Under the deck of a heat sealer, a cylinder pushes down on a cross member, which draws two guide rods down with it. Design that cross member.

From the centre of its top face:
- guide rods, 16 mm h6, stand upright at x = ±133 mm; their lower ends are tapped M8, 16 mm deep
- a 10 mm threaded stud from the cylinder comes down at x = 0 and needs 0.5 mm of side play
- 10 mm stop studs pass through at x = ±88 mm without touching; nuts on them, 16 mm across flats, catch the underside

The push is 880 N at the centre. Each rod runs in ball bushes over a length of 86 mm, so the ends mustn't tilt the rods noticeably. Room: 310 x 60 x 40 mm. Indoors, slightly oily. 300 a year.

Stiffness decides this part. With 880 N at the middle of a 266 mm span, a 50 x 30 mm steel bar bends 0.015 mm, and its ends tilt a rod by about 0.014 mm over the bushes' 86 mm. At 20 mm thick both figures grow 3.4 times. Stress is only 10 MPa at the centre hole, so mild steel will do.

The bar is 296 mm long, sawn from bright flat, with ends and holes milled. Each rod stands in a 16 mm seat, 5 mm deep, which locates it and keeps side load off its screw. M8 screws come up from below, their heads sunk in 8.5 mm counterbores. The centre hole is 11 mm for the stud's play. The stop holes are 11.5 mm, 0.75 mm clear all round, and leave the nuts a rim to catch. Zinc plating covers all but the masked rod seats.

The model, in CadQuery:

```python
"""Yoke; the origin is in the middle of its underside."""

import cadquery as cq

CLEAR = {3: 3.4, 4: 4.5, 5: 5.5, 6: 6.6, 8: 9, 10: 11}
HEAD_BORE = {4: 7.4, 5: 10, 6: 11, 8: 15}  # counterbores for ISO 4762 heads
EDGE = 0.5
ROD_X, ROD_SINK = 133, 8.5
ROD_D = 16
ROD_SPIGOT = 5
YOKE_L, YOKE_W, YOKE_H, YOKE_CORNER = 296, 50, 30, 3  # bends about 0.015 at full force
STOP_X = 88
STOP_HOLE = 11.5


def rod_seats(body):
    """Recesses that locate both guide rods in the top face, and their screws from the other face."""
    return (
        body.faces(">Z").workplane()
        .rarray(2 * ROD_X, 1, 2, 1)
        .hole(ROD_D, ROD_SPIGOT)
        .faces(">Z").edges("%CIRCLE").chamfer(EDGE)
        .faces("<Z").workplane()
        .rarray(2 * ROD_X, 1, 2, 1)
        .cboreHole(CLEAR[8], HEAD_BORE[8], ROD_SINK)
    )


yoke = (
    cq.Workplane("XY")
    .box(YOKE_L, YOKE_W, YOKE_H, centered=(True, True, False))
    .edges("|Z").chamfer(YOKE_CORNER)
)
yoke = rod_seats(yoke)
yoke = (
    yoke.faces(">Z").workplane()
    .hole(CLEAR[10])  # the play lets the piston rod find its own line
    .faces(">Z").workplane()
    .rarray(2 * STOP_X, 1, 2, 1)
    .hole(STOP_HOLE)
)

result = yoke
```
